The upper frame of a serving robot must come off its column. Two identical plates meet face to face at that joint, and we need 400 of them a year.

With the column's axis as datum, x across and y fore and aft:

- one plate is welded on top of a 40 × 40 mm square tube, the other under a horizontal 40 mm square tube that runs along x;
- the joint carries 110 N m about x and 38 N m about y;
- a screwdriver must pass straight up at x ±16, y ±37, to reach screws higher up, and a cable bundle needs a way past the joint;
- bolts and nuts must be reachable beside the tubes;
- everything sits inside a body shell, within 130 mm across and 120 mm fore and aft.

Both plates can be one laser-cut part if it is symmetrical: 110 × 96 mm of S235, powder-coated after welding.

Four 9 mm holes for M8 bolts lie at x ±40, y ±33. Their centres are at least 13 mm from the tubes' sides, so a nut fits there. The worst bolt pulls 55,000/66 + 38,000/160 = 1.07 kN, which is light for M8.

A notch 54 mm wide and 22 mm deep in the front and back edges lets driver and cables through. It stops at y ±26, which leaves 6 mm of plate beyond the column for the weld.

The thickness comes from twist. Between tube and bolts, each side is a strip 52 mm wide that takes 55 N m: 3 × 55,000/(52 × 6²) = 88 MPa in shear. At 4 mm it would be 198 MPa, above the steel's 136.

The model, in build123d:

```python
"""Column flange. One is welded on the column, one under the shoulder bar; the harness and the neck screws' driver pass through the notches."""

from build123d import *

PLATE_T = 6
FLANGE, FLANGE_NOTCH, FLANGE_BOLTS = (110, 96), (54, 22), [(x, y) for x in (-40, 40) for y in (-33, 33)]
CUT = Mode.SUBTRACT
Z = Vector(0, 0, 1)


def holes(points, d):
    """Round holes, for a sketch."""
    return Sketch([Pos(*point) * Face(Wire.make_circle(d / 2)) for point in points])


def flat(sketch, t):
    with BuildPart() as p:
        extrude(sketch, t, dir=Z)
    return p.part


with BuildSketch() as s:
    RectangleRounded(*FLANGE, 8)
    with GridLocations(0, FLANGE[1], 1, 2):
        RectangleRounded(FLANGE_NOTCH[0], 2 * FLANGE_NOTCH[1], 8, mode=CUT)
    add(holes(FLANGE_BOLTS, 9), mode=CUT)

result = flat(s.sketch, PLATE_T)
```
